This is the root of a mechanical hand's thumb: it swings on the palm and carries the thumb's knuckle and bending servo. 1,000 a year. Origin at the knuckle pin; x along the pin, y to the side toward which the thumb bends, z along the thumb.

- First link: turns on a 2 mm pin between cheeks 8.9 mm apart, which are round with a radius of 9.5 mm, and must stop when straight. Its back web, y −8.8 to −4.7, then ends at z 6.
- A coupling link, 1.5 mm thick, is pinned at y −4.1, z 2.9 and moves in the plane x 0.
- Servo: 10 mm wide, y −4 to 12.5, z −49 to −19; rod at y 8 with a 7 mm spring; M2 screws from the back at z −25 and −43. It pulls with 140 N. Its lead leaves toward +y at y 12.5, z −44.
- Swing hub: in the plane x 0, from (y 29.2, z −30.3) to (36.7, −16.1). A 4 mm drive shaft, cross-drilled 1.5 mm at 5 mm depth, enters the upper end; a fixed 4 mm pin enters the lower, from a bracket 0.15 mm away. Torque 0.8 N m.
- A soft pad covers the side at x 5.1.

A rounded body, a fork and a slanted hub in one piece suit investment casting. It is A356, with the pin holes, hub bore, screw holes, the fork's flanks and the hub's lower end finished in a jig, then painted with all of these and the servo's pocket masked. The casting carries 0.5 mm of stock on the flanks and on that end. A 0.05 mm coat would take 0.1 mm from bores that have 0.03 mm of play, and two castings of ±0.1 mm with paint between them would use up the fork's 0.3 mm in the link. The pocket is 30.2 mm long for a 30 mm servo: paint on both ends and a casting 0.1 mm short would leave no play, while bare it keeps 0.1 mm.

The fork is 8.6 mm wide, which leaves 0.15 mm on each side of the link. A 1.9 mm slot passes the coupler, and the heel behind the pin stops the straight thumb. The slot splits that heel into two cheeks.

The servo lies in a pocket open toward the pad, so it goes in sideways and its screws enter from the back. A narrower channel ahead of it clears the spring.

A 6 mm web joins the body to the 11 mm hub. Over 15 mm of hub length the swing torque gives 800/(15 × 6²/6) = 9 MPa. The hub bore is 4.03 mm, free on the fixed pin, and a 1.5 mm cross pin locks it to the drive shaft.

The model, in CadQuery:

```python
"""Thumb base."""

import math
import cadquery as cq

SLIP = 0.03
DOWEL_PRESS = 0.02
EDGE = 0.4  # lead-in chamfers
CLEAR = {2: 2.4, 2.5: 2.9, 3: 3.4, 4: 4.5, 5: 5.5, 6: 6.6, 8: 9}
HEAD = {2: 3.8, 2.5: 4.5, 3: 5.5, 4: 7, 5: 8.5, 6: 10}  # ISO 4762


def polar(r, angle):
    return r * math.cos(math.radians(angle)), r * math.sin(math.radians(angle))


THUMB_SPREAD = 28
SWING_AXIS = (25, 12)
COS, SIN = polar(1, THUMB_SPREAD)
THUMB = cq.Plane(origin=(65, SWING_AXIS[1], 53), xDir=(0, 1, 0), normal=(SIN, 0, COS))
THUMB_ROWS = [(-54, 6, -5, 11, 2.5), (-51, 9.5, -8.5, 14.5, 2.8), (-42, 11.5, -12, 16, 2.8), (-28, 11.5, -13, 16, 2.8),
              (-16, 11, -12, 15.5, 2.8), (-10, 10, -11, 14.5, 2.8)]
THUMB_CREASES, THUMB_CREASE = (-13, -17, -21), (1.5, 0.5)  # between the ribs round the ball of the thumb; width and depth
THUMB_HUB = (11, 40, 56)
THUMB_BUILD = (10, 9.5, 8.5, 8)  # half width, radius at the knuckle, middle joint and tip
BACK_FLATS = (0.7, 0.25)  # along the backs of the two links, below the radius of each one's root
PIN = 2
FORK = 8.6
FORK_SLOT = 1.9
CRANK = 5
ANCHOR_ANGLE = 145
ANCHOR_PIN = polar(CRANK, ANCHOR_ANGLE)
LINK_WEB = (-4.7, 6)  # y of the channel's floor in a first link; z of its end, which meets the fork's heel when the finger is straight
FRAME_FACE = -3.5
FRAME_SHEET = 4
KNUCKLE_FOOT = (-19.5, 6)
PIN_LEAD = 2.6
PUSHER_WIDTH = 10
RETURN_SPRING = (7, 0.6)  # outside, wire
SERVO_SHAFT = (4, 13)
HUB_PIN, HUB_PIN_AT = (1.5, 10), 51

# the thumb's linear servo
PUSHER_SIZE = (16.5, 30)  # height, length
PUSHER_SEAT = -4  # y of its foot
PUSHER_FRONT = -19
PUSHER_AXIS = 8  # y of its rod
PUSHER_SCREWS = (-25, -43)


def section(z, half, y0, y1, fullness):
    """A rounded outline across z: fullness 2 is an ellipse, 5 nearly square."""
    mid, points = (y0 + y1) / 2, []
    for k in range(32):
        c, s = polar(1, 360 * k / 32 - 90)
        reach = (abs(c) ** fullness + abs(s) ** fullness) ** (-1 / fullness)
        points.append(cq.Vector(half * c * reach, mid + s * reach * (y1 - y0) / 2, z))
    return cq.Wire.assembleEdges([cq.Edge.makeSpline(points, periodic=True, parameters=list(range(33)))])


def lofted(rows, wall=0):
    """A smooth body through rows, or with wall the room inside it."""
    wires = [section(z, half - wall, y0 + wall, y1 - wall, n) for z, half, y0, y1, n in rows]
    return cq.Workplane(obj=cq.Solid.makeLoft(wires))


def band(circles):
    """The outline of a band laid round circles (y, z, radius), which are listed counter-clockwise."""

    def on(circle, angle):
        u, v, r = circle
        du, dv = polar(r, angle)
        return u + du, v + dv

    following = circles[1:] + circles[:1]
    lines = []
    for (u0, v0, r0), (u1, v1, r1) in zip(circles, following):
        lines.append(math.degrees(math.atan2(v1 - v0, u1 - u0) - math.acos((r0 - r1) / math.hypot(u1 - u0, v1 - v0))))
    outline = cq.Workplane("YZ").moveTo(*on(circles[0], lines[-1]))
    for circle, after, start, end in zip(circles, following, lines[-1:] + lines[:-1], lines):
        middle = start + (end - start) % 360 / 2
        outline = outline.threePointArc(on(circle, middle), on(circle, end)).lineTo(*on(after, end))
    return outline.close()


TIGHT, FREE = PIN - DOWEL_PRESS, PIN + SLIP  # reamed pin holes
HUB = cq.Plane(  # the swing axis in the thumb's frame
    origin=THUMB.toLocalCoords(cq.Vector(*SWING_AXIS, 0)), xDir=(0, -COS, SIN), normal=(0, SIN, COS)
)
PAD_FACE = PUSHER_WIDTH / 2 + 0.1


def fork(build):
    """The two cheeks that carry a knuckle pin and the coupler's anchor. Their heel stops the straight digit, so that it isn't bent back against its servo."""
    back, (floor, end) = BACK_FLATS[0] - build[1] - 0.3, LINK_WEB
    cheeks = (
        band([(0, 0, 3.6), (floor + 0.5, end - 0.5, 0.5), (back + 0.5, end - 0.5, 0.5), (back + 2.4, 2, 2.4), (FRAME_FACE + 1.75, -5.5, 1.7)])
        .extrude(FORK / 2, both=True)
        .faces("|X").edges().chamfer(EDGE / 2)
    )
    foot = cq.Workplane(origin=(0, FRAME_FACE, KNUCKLE_FOOT[0])).box(
        FORK, KNUCKLE_FOOT[1], -4 - KNUCKLE_FOOT[0], centered=(True, False, False)
    )
    slot = cq.Workplane(origin=(0, -10, -3)).box(FORK_SLOT, 17, 12, centered=(True, False, False))
    return cheeks.union(foot).cut(slot)


FORK_HOLES = [(0, 0, FREE), (*ANCHOR_PIN, TIGHT)]


def thumb_ball():
    creases = (
        cq.Workplane()
        .pushPoints([(0, 0, z) for z in THUMB_CREASES])
        .box(40, 40, THUMB_CREASE[0])
        .cut(lofted(THUMB_ROWS, THUMB_CREASE[1]))
    )
    return lofted(THUMB_ROWS).cut(creases)


def thumb_outside():
    """The ball of the thumb with its fork and the arm to the swing hub."""
    d, z0, z1 = THUMB_HUB
    root = [HUB.toWorldCoords((x, 0, z)) for x, z in ((d / 2 - 0.3, z0 + 0.5), (0, z0 + 0.5), (0, z1 - 0.5))]
    beyond = cq.Workplane("YZ", origin=(PAD_FACE, 0, 0)).rect(100, 200).extrude(30)
    hub = cq.Workplane(HUB).workplane(offset=z0).circle(d / 2).extrude(z1 - z0)
    arm = (
        cq.Workplane("YZ")
        .polyline([(12, -36), *((p.y, p.z) for p in root), (11, -13)])
        .close()
        .extrude(3, both=True)
    )
    return thumb_ball().cut(beyond).union(fork(THUMB_BUILD)).union(hub).union(arm)


def thumb_pocket():
    """The pocket for the thumb's pusher."""
    (height, length), way = PUSHER_SIZE, RETURN_SPRING[0] + 0.8
    servo = cq.Workplane(origin=(-PAD_FACE, PUSHER_SEAT, PUSHER_FRONT - length - 0.1)).box(
        12, height + 0.2, length + 0.2, centered=False
    )
    # for the sleeve and its spring
    sleeve = cq.Workplane(origin=(-way / 2, PUSHER_AXIS, PUSHER_FRONT)).box(11, way, 12, centered=(False, True, False))
    # for the lead
    lead = cq.Workplane(origin=(-2.5, PUSHER_SEAT + height, PUSHER_FRONT - length + 5)).box(
        9, 12, 5, centered=(False, True, True)
    )
    return servo.union(sleeve).union(lead)


base = thumb_outside().cut(thumb_pocket())

# reamed pin holes, countersunk on the side from which the pins come
for y, z, d in FORK_HOLES:
    base = base.cut(cq.Workplane("YZ", origin=(0, y, z)).circle(d / 2).extrude(12, both=True))
    lead_in = cq.Solid.makeCone(
        (PIN_LEAD - 1) / 2, (PIN_LEAD + 1) / 2, 1, pnt=cq.Vector(FORK / 2 - 0.5, y, z), dir=cq.Vector(1, 0, 0)
    )
    base = base.cut(cq.Workplane(obj=lead_in))

# the servo's shaft and the pin across the hub
shaft = (
    cq.Workplane(HUB)
    .workplane(offset=THUMB_HUB[1] - 4)
    .circle((SERVO_SHAFT[0] + SLIP) / 2)
    .extrude(THUMB_HUB[2] - THUMB_HUB[1] + 5)
)
hub_pin = (
    cq.Workplane("YZ", origin=HUB.toWorldCoords((0, 0, HUB_PIN_AT)))
    .circle(HUB_PIN[0] / 2)
    .extrude(THUMB_HUB[0] / 2 + 1, both=True)
)
base = base.cut(shaft).cut(hub_pin)

# the pusher's screws
screw_seats = [(0, z) for z in PUSHER_SCREWS]
shanks = (
    cq.Workplane("XZ", origin=(0, PUSHER_SEAT - FRAME_SHEET + 4, 0))
    .pushPoints(screw_seats)
    .circle(CLEAR[2] / 2)
    .extrude(5)
)
heads = (
    cq.Workplane("XZ", origin=(0, PUSHER_SEAT - FRAME_SHEET, 0))
    .pushPoints(screw_seats)
    .circle((HEAD[2] + 0.4) / 2)
    .extrude(8)
)
base = base.cut(shanks).cut(heads)

result = base
```
